- Last rotating piece of a joint's gearbox: takes torque from three planet wheels and passes it to the output cap.
- Datum: the face toward the planets; heights run from it toward the cap.
- Planets: three 4 mm pins at 11.7 mm radius, 120° apart. Each planet is 7 mm wide, its middle 3.8 mm off the datum face.
- Two ball bearings, 35 mm bore, paired for width, stand side by side from 0.7 to 10.7 mm. The cap has to clamp their inner rings.
- Cap: 20 mm pilot, 1.8 mm long; six M3 screws on a 28 mm circle; two 3 mm dowels on the same circle, 120° apart.
- A 4 × 9 × 4 mm bearing for the rotor shaft sits in the datum face.
- Peak torque 19 Nm, reversing.
- Greased and enclosed; weight matters.
- 20,000 a year.

Each planet pin pushes with 19 / (3 × 0.0117) = 540 N and sticks out like a cantilever. With the pin pressed 7 mm deep, the hole's edge sees about 140 MPa. 7075-T6 carries that at about a third of steel's weight.

The part is round with three fits on one axis, so it is turned from bar, then drilled, reamed and tapped from both faces. A 37 mm collar stops the bearings. The body ends at 10.5 mm, 0.2 mm short of their far side, so that the cap lands on the inner rings. Stock bearings may each be 0.12 mm narrow, 0.24 mm for the two, and would close that gap: the pair has to measure at least 9.9 mm, and the body from collar to end at most 9.8 mm.

The screws then pull across a gap and can't be relied on for torque. Two dowels take it. The pilot has play, so they work as a couple, 24.2 mm from each other: 780 N each. Their holes are held to 0.02 mm of position from the pilot so that both share the load. Three 8 mm pockets between the pins take out metal that carries little.

CAD program (CadQuery, mm):

```python
"""Output carrier. The brief's datum face lies at z = 30.1 (OUTPUT_Z), and Z runs toward the cap."""

import math
import cadquery as cq

OUTPUT_Z = 30.1
BEARING_Z = 30.8
HUB_Z = 40.8
OUTPUT_BEARING = (35, 44, 5)
TAIL_BEARING = (4, 9, 4)
MODULE = 0.6
SUN = 18
PLANET = 21
ORBIT = MODULE * (SUN + PLANET) / 2
PLANET_PIN = 4
OUTPUT_PCD = 28
PILOT_D = 20
DOWEL = 3
SCREW_ANGLES = range(30, 360, 60)
DOWEL_ANGLES = (60, 180)
PLANET_ANGLES = (0, 120, 240)


def polar(r, angle):
    return r * math.cos(math.radians(angle)), r * math.sin(math.radians(angle))


SHAFT_END = OUTPUT_Z + TAIL_BEARING[2]
OUTPUT_TOP, PIN_DEPTH, OUTPUT_THREAD, DOWEL_DEPTH = HUB_Z - 0.2, 7.5, 6.8, 6.3  # the carrier ends short of the bearings, so that the cap clamps their inner rings: collar to end 9.8 at most, the pair 9.9 at least
OUTPUT_POCKET = (8, 2.5)  # between the planets: diameter, depth
OUTPUT_OUTSIDE = [(18.5, OUTPUT_Z), (18.5, BEARING_Z), (OUTPUT_BEARING[0] / 2, BEARING_Z), (OUTPUT_BEARING[0] / 2, OUTPUT_TOP - 0.5), (OUTPUT_BEARING[0] / 2 - 0.3, OUTPUT_TOP)]  # 35 k5
OUTPUT_INSIDE = [(PILOT_D / 2 + 0.3, OUTPUT_TOP), (PILOT_D / 2, OUTPUT_TOP - 0.3), (PILOT_D / 2, HUB_Z - 2.2), (8, HUB_Z - 2.2), (8, SHAFT_END + 1.2), (3.7, SHAFT_END + 1.2), (3.7, SHAFT_END),  # pilot 20 H7
                 (TAIL_BEARING[1] / 2 - 0.006, SHAFT_END), (TAIL_BEARING[1] / 2 - 0.006, OUTPUT_Z + 0.3), (TAIL_BEARING[1] / 2 + 0.3, OUTPUT_Z)]

bottom = cq.Workplane("XY", origin=(0, 0, OUTPUT_Z))
top = cq.Workplane("XY", origin=(0, 0, OUTPUT_TOP))

carrier = (
    cq.Workplane("XZ")
    .polyline(OUTPUT_OUTSIDE + OUTPUT_INSIDE)
    .close()
    .revolve(360, (0, 0, 0), (0, 1, 0))
    .copyWorkplane(bottom)
    .pushPoints([polar(ORBIT, a) for a in PLANET_ANGLES])
    .circle((PLANET_PIN - 0.02) / 2)
    .cutBlind(PIN_DEPTH)
    .copyWorkplane(bottom)
    .pushPoints([polar(ORBIT, a + 60) for a in PLANET_ANGLES])
    .circle(OUTPUT_POCKET[0] / 2)
    .cutBlind(OUTPUT_POCKET[1])
    .copyWorkplane(top)
    .pushPoints([polar(OUTPUT_PCD / 2, a) for a in SCREW_ANGLES])
    .circle(3 / 2)
    .cutBlind(-OUTPUT_THREAD)
    .copyWorkplane(top)
    .pushPoints([polar(OUTPUT_PCD / 2, a) for a in DOWEL_ANGLES])
    .circle((DOWEL - 0.02) / 2)
    .cutBlind(-DOWEL_DEPTH)
)

result = carrier
```
